A servomotor at a robot's elbow drives one of the wrist's shafts through a spur pair. This is the gear on the motor.

Heights are from the shoulder of the motor shaft.
- Shaft: 22 mm, 52 mm long, 6 mm key reaching 13.5 mm from the axis, M8 thread in the end.
- Retaining washer: 28 mm across, 3 mm thick, with an M8 cap screw.
- Wheel: module 2, 53 teeth, 20° pressure angle, at 88 mm centres; its teeth lie at 44 to 62 mm.
- Another wheel, 100 mm across on the same axis as the first, lies at 20 to 38 mm. The gear must pass it when the motor is put in.
- Opening for the motor: 88 mm.
- Peak torque 22 N m, up to 4,500 rpm, reversing, in grease.
- Wanted: 1,000 a year, one per robot.

Centres of 88 mm and a 53-tooth wheel of module 2 leave 35 teeth. The tips then measure 74 mm, which fits the 88 mm opening and passes the nearer wheel with 88 − 50 − 37 = 1 mm to spare.

The teeth lie beyond that wheel, at 44 to 62 mm, on a plain 38 mm hub that reaches back to the shaft's shoulder. Beside the nearer wheel the hub has 19 mm of room.

The 22 mm bore ends at 52.5 mm, half a millimetre past the shaft, so the washer clamps the gear against the shoulder. A 30 mm recess takes the washer inside the toothed part.

Peak load is 22 / 0.035 = 630 N on 18 mm of face. 16MnCr5 is turned, hobbed, broached for the key and case hardened.

The model, in FreeCAD:

```python
"""J5 pinion."""

import math
import FreeCAD as App
import Part
from FreeCAD import Vector


def spun(corners):
    """A section (radius, height) revolved about z."""
    points = [Vector(r, 0, z) for r, z in corners]
    face = Part.Face(Part.makePolygon(points + points[:1]))
    return face.revolve(Vector(0, 0, 0), Vector(0, 0, 1), 360)


SHAFT_L = 58
SHOULDER_OF_SHAFT = 6
BACKLASH = 0.15


def gap_flank(module, teeth, count, backlash=BACKLASH, root=1.25):
    """Radius and half angle of the gap between two 20 degree involute teeth, from the root to past the tip."""
    pitch = module * teeth / 2
    base = pitch * math.cos(math.radians(20))

    def involute(r):
        a = math.acos(min(base / r, 1))
        return math.tan(a) - a

    radii = [pitch + module * ((root + 1.1) * k / (count - 1) - root) for k in range(count)]
    return [(r, (math.pi * module / 2 + backlash) / (2 * pitch) + involute(r) - involute(pitch)) for r in radii]


def tooth_gaps(module, teeth, start, end):
    flank = [Vector(r * math.cos(a), r * math.sin(a), start) for r, a in gap_flank(module, teeth, 6)]
    other = [Vector(p.x, -p.y, p.z) for p in reversed(flank)]
    left, right = Part.BSplineCurve(), Part.BSplineCurve()
    left.interpolate(flank)
    right.interpolate(other)
    wire = Part.Wire([
        left.toShape(),
        Part.LineSegment(flank[-1], other[0]).toShape(),
        right.toShape(),
        Part.LineSegment(other[-1], flank[0]).toShape(),
    ])
    gap = Part.Face(wire).extrude(Vector(0, 0, end - start))
    return [gap.rotated(Vector(0, 0, 0), Vector(0, 0, 1), (k + 0.5) * 360 / teeth) for k in range(teeth)]


WRIST_MOTOR_X, WRIST_CENTRES, WHEEL_W = 118, 88, 18
WHEEL_TEETH = 53
WHEEL_X = 168

module = 2
teeth = WRIST_CENTRES - WHEEL_TEETH
start = WHEEL_X - WRIST_MOTOR_X - SHOULDER_OF_SHAFT
end = start + WHEEL_W
seat = SHAFT_L - SHOULDER_OF_SHAFT + 0.5
hub_r, tip_r = 38 / 2, (2 * teeth + 4) / 2
bore_r, recess_r = 22 / 2, 30 / 2
lead = 0.5
width, reach = 6, 13.8  # key: width, reach from the axis

# the turned blank, every edge chamfered by lead
blank = spun([
    (0, 0),
    (hub_r - lead, 0),
    (hub_r, lead),
    (hub_r, start),
    (tip_r - lead, start),
    (tip_r, start + lead),
    (tip_r, end - lead),
    (tip_r - lead, end),
    (0, end),
])
# the seam of the blank lies in a tooth gap, that of the bore in the keyway
blank.rotate(Vector(0, 0, 0), Vector(0, 0, 1), 180)

bore = spun([
    (0, 0),
    (bore_r + lead, 0),
    (bore_r, lead),
    (bore_r, seat - lead),
    (bore_r + lead, seat),
    (recess_r, seat),
    (recess_r, end - lead),
    (recess_r + lead, end),
    (0, end),
])

keyway = Part.makeBox(reach, width, end, Vector(0, -width / 2, 0))

result = blank.cut(bore).cut(tooth_gaps(module, teeth, start, end)).cut(keyway)
Part.show(result)
```
